- Origin on the drum shaft's axis, in the gasket face; z points outward, y up.
- The part closes the oil-filled gear case of a truck winch and carries the outer end of the drum shaft.
- Case: bore Ø152 behind a 0.5 mm gasket. Outline R92 plus a foot 130 wide down to y=−120. M6 screws on Ø166 every 45° except at the bottom, and three at y=−111, x=0 and ±52.
- Shaft Ø40, ending at z=3.5, in a pressed bushing: body Ø48×21, flange Ø56×3 with its underside at z=−17.
- Loads on the bushing: about 14 kN across from the gear, 5 kN outward.
- Inside, the wheel's hub reaches z=−20.5 and its Ø150 rim z=−24.5.
- An M16 plug sets the oil level, which must cover the worm, whose top is at y=−66.
- Road salt and pressure washing; 1,000 a year.

The bushing's side load must reach the case without leaning on the screws, so a 151.9 mm register enters the case bore by 4.5 mm and takes it. Ten M6 screws are left with the 5 kN thrust, 0.5 kN each, and with squeezing the gasket.

The cover is sand cast in A356 aluminium, aged to T6, then milled and bored. The plate is 10 mm thick. A Ø64 boss carries the bushing, and four 8 mm ribs tie it to the register's ring. They lie on the diagonals, which leaves the bottom free for the level plug.

The bushing's seat is blind. It is 22 mm deep, leaves 5 mm of wall and clears the shaft's end by 1.5 mm, so there is no seal here to leak.

The level hole is centred 54 mm below the shaft. Its lower edge is at 62 mm, 4 mm above the top of the worm.

CAD program (OpenSCAD, mm):

```openscad
// Cover.

$fn = 180;
eps = 0.01;

DRAFT = 1.2;
CAST_R = 3;
GASKET_T = 0.5;
RUN_FIT = 0.1;
BUSH_D = 48;
BUSH_L = 24;
BUSH_FLANGE_T = 3;
WHEEL_PLAY = 0.5;
SEAT_L = BUSH_L - BUSH_FLANGE_T + 1;
BOSS_D = 64;
RIB_T = 8;
HUB_W = 40;
CASE_HALF = 40;
SUMP_W = 130;
SUMP_DROP = 120;
REGISTER_D = 152;
REGISTER_L = 5;
COVER_T = 10;
COVER_R = 92;
COVER_PCD = 166;
COVER_BOSS = CASE_HALF + GASKET_T - HUB_W / 2 - WHEEL_PLAY - BUSH_FLANGE_T;
COVER_SCREWS = concat(
    [for (a = [-135 : 45 : 135]) COVER_PCD / 2 * [sin(a), cos(a)]],
    [for (x = [13 - SUMP_W / 2, 0, SUMP_W / 2 - 13]) [x, 9 - SUMP_DROP]]
);
PLUG_D = 16;
LEVEL_DROP = 54;
M6_CLEAR = 6.6;


// Revolves a (radius, z) profile about Z, trimmed at the axis.
module turned() {
    rotate_extrude()
        intersection() {
            children();
            translate([0, -100]) square(200);
        }
}

// Rounds the inner corners of a profile.
module inner_fillet(r) {
    offset(r = -r) offset(delta = r) children();
}

// The section of a cast boss or rib: drafted, with a fillet at its root.
module flared(width, height) {
    top = width / 2;
    root = width / 2 + height * tan(2);
    inner_fillet(CAST_R)
        polygon([
            [-root - 4, -1], [root + 4, -1], [root + 4, 0], [root, 0],
            [top, height], [-top, height], [-root, 0], [-root - 4, 0]
        ]);
}

// Bosses and ribs point to -z from the floor of the register.
module cast_boss(d, height) {
    translate([0, 0, -2])
        mirror([0, 0, 1])
            turned() flared(d, height);
}

// A rib along Y.
module cast_rib(width, height, start, end) {
    translate([0, start, -2])
        rotate([-90, 0, 0])
            linear_extrude(end - start) flared(width, height);
}

// A round as thick as the cover, narrowing upwards by the draft.
module drafted_round(r) {
    cylinder(h = COVER_T, r1 = r, r2 = r - COVER_T * tan(DRAFT));
}

// The drafted plate: a disc that runs into the sump.
module case_plate(radius) {
    corner_r = 9;
    neck_r = 12;
    neck_x = SUMP_W / 2 + neck_r;
    neck_y = -sqrt(pow(radius + neck_r, 2) - pow(neck_x, 2));

    drafted_round(radius);

    // sump
    hull()
        for (x = [-1, 1] * (SUMP_W / 2 - corner_r), y = [corner_r - SUMP_DROP, -SUMP_DROP / 2])
            translate([x, y, 0]) drafted_round(corner_r);

    // fillets between disc and sump
    difference() {
        linear_extrude(COVER_T)
            polygon([[0, 0], [-neck_x, neck_y], [neck_x, neck_y]]);
        for (x = [-neck_x, neck_x])
            translate([x, neck_y, -eps])
                cylinder(
                    h = COVER_T + 2 * eps,
                    r1 = neck_r - eps * tan(DRAFT),
                    r2 = neck_r + (COVER_T + eps) * tan(DRAFT)
                );
    }
}

module register() {
    ring = (REGISTER_D - RUN_FIT) / 2;
    turned()
        inner_fillet(CAST_R)
            polygon([
                [-1, eps], [ring, eps], [ring, -REGISTER_L],
                [69.5, -REGISTER_L], [67, -2], [-1, -2]
            ]);
}

module ribs() {
    intersection() {
        for (angle = [45, 135, 225, 315])
            rotate(angle) cast_rib(RIB_T, COVER_BOSS, BOSS_D / 2 - 4, 72);
        // envelope
        turned()
            polygon([
                [0, 0], [72, 0], [72, -3],
                [BOSS_D / 2 + 5, 3 - COVER_BOSS], [0, 3 - COVER_BOSS]
            ]);
    }
}

// z = 0 is the gasket face; register, boss and ribs point to -z.
module cover_casting() {
    case_plate(COVER_R);
    register();
    ribs();
    cast_boss(BOSS_D, COVER_BOSS - 2);
}

module seat() {
    translate([0, 0, -COVER_BOSS - eps])
        cylinder(h = SEAT_L + eps, d = BUSH_D);
}

module hole(d) {
    translate([0, 0, -COVER_BOSS - 1])
        cylinder(h = COVER_BOSS + COVER_T + 2, d = d);
}

difference() {
    cover_casting();
    seat();
    for (p = COVER_SCREWS)
        translate(p) hole(M6_CLEAR);
    translate([0, -LEVEL_DROP]) hole(PLUG_D);
}
```
